Design the shaft that carries one cutting rotor of a slope mower. Heights are measured upward from the rotor carrier's top face.

- Carrier: central hole 25.2 mm; four 9 mm holes on a 54 mm circle for M8 bolts from below.
- Two 6205 bearings (25 × 52 × 15) sit at 13.4 to 28.4 and 52.4 to 67.4 mm, with a loose spacer between their inner rings. The housing begins at 13.4 mm.
- Pulley: bore 25 mm, hub from 67.4 to 123.4 mm, key 8 × 7 × 40. An M10 bolt and washer hold it from above.
- Torque: 24 N·m at 2880 rpm.
- If one blade is lost, the other pulls sideways with 5 kN, 20 mm below the carrier's face.
- Wet grass and dust below. 600 a year.

The lost blade governs, not the torque. 5 kN acts about 41 mm below the middle of the lower bearing, which gives 205 N·m and 134 MPa in a 25 mm journal. The cutting torque adds only 8 MPa of shear. C45 carries this without hardening.

The shaft is turned in one piece with its flange, 75 mm across and 10 mm thick, so no joint lies between flange and shaft. Four M8 threads in the flange take the carrier's bolts, and a 25 mm spigot centres it. The flange stays 3.4 mm below the housing.

A 32 mm neck forms the shoulder for the lower bearing. The inner corner between journal and shoulder has a radius of 0.6 mm, which stays clear of the bearing's own 1 mm corner. A sharp corner would be a notch close to the highest bending, and no grinding wheel makes one. The journal is ground to 25.01 mm for a press fit, and the pulley's seat to 24.98 mm so that the pulley slides on. The shaft ends 1 mm below the pulley's top. The end bolt therefore clamps pulley, bearings and spacer in one stack against the shoulder.

The part in CadQuery (millimetres):

```python
"""Spindle."""

import cadquery as cq

PLATE = 4.76
THICK = 9.53
PITCH = {3: 0.5, 4: 0.7, 5: 0.8, 6: 1, 8: 1.25, 10: 1.5, 12: 1.75, 16: 2}
CUT_Z = 150
BLADE_DROP = 9
CARRIER_Z = CUT_Z + BLADE_DROP + PLATE + 0.3
SPINDLE_Z, SPINDLE_FLANGE, HOUSING_LOW, HOUSING_TOP = CARRIER_Z + THICK, 10, 187, 241
JOURNAL_D, PULLEY_SEAT_D = 25.01, 24.98  # ground, k5 and g6
JOURNAL_CORNER = 0.6  # radius at the shoulder; the bearing's own corner is 1
CARRIER_PCD = 54
PULLEY_LONG = 56

SPINDLE_TOP = HOUSING_TOP + PULLEY_LONG - 1 - SPINDLE_Z
JOURNAL = (HOUSING_LOW - SPINDLE_Z, HOUSING_TOP - SPINDLE_Z)
SPINDLE_KEY = (HOUSING_TOP + PULLEY_LONG / 2 - SPINDLE_Z, 40)  # middle, length

(seat, step), top, flange = JOURNAL, SPINDLE_TOP, SPINDLE_FLANGE
edge = 0.5  # chamfer of the outside corners

# blind tapped hole in the top end
d, depth = 10, 24
core, deep = round(d - PITCH[d] + 0.01, 1) / 2, depth + 3 * PITCH[d]

# half section (r, z)
spindle = (
    cq.Workplane("XZ")
    .moveTo(0, -5)
    .lineTo(12.5 - edge, -5)
    .lineTo(12.5, -5 + edge)
    .lineTo(12.5, 0)
    .lineTo(37.5 - edge, 0)
    .lineTo(37.5, edge)
    .lineTo(37.5, flange - edge)
    .lineTo(37.5 - edge, flange)
    .lineTo(16, flange)
    .lineTo(16, seat - edge)
    .lineTo(16 - edge, seat)
    .lineTo(JOURNAL_D / 2 + JOURNAL_CORNER, seat)
    .tangentArcPoint((JOURNAL_D / 2, seat + JOURNAL_CORNER), relative=False)
    .lineTo(JOURNAL_D / 2, step)
    .lineTo(PULLEY_SEAT_D / 2, step)
    .lineTo(PULLEY_SEAT_D / 2, top - edge)
    .lineTo(PULLEY_SEAT_D / 2 - edge, top)
    .lineTo(d / 2 + edge, top)
    .lineTo(d / 2, top - edge)
    .lineTo(d / 2, top - depth)
    .lineTo(core, top - depth)
    .lineTo(core, top - deep)
    .lineTo(0, top - deep - 0.6 * core)
    .close()
    .revolve(360, (0, 0, 0), (0, 1, 0))
)

carrier_bolts = cq.Workplane("XY").polarArray(CARRIER_PCD / 2, 45, 360, 4).circle(8 / 2).extrude(flange)

# keyway, DIN 6885
keyway = (
    cq.Workplane("YZ")
    .workplane(offset=12.5 - 4)
    .center(0, SPINDLE_KEY[0])
    .slot2D(SPINDLE_KEY[1], 8, 90)
    .extrude(5)
)

result = spindle.cut(carrier_bolts).cut(keyway)
```
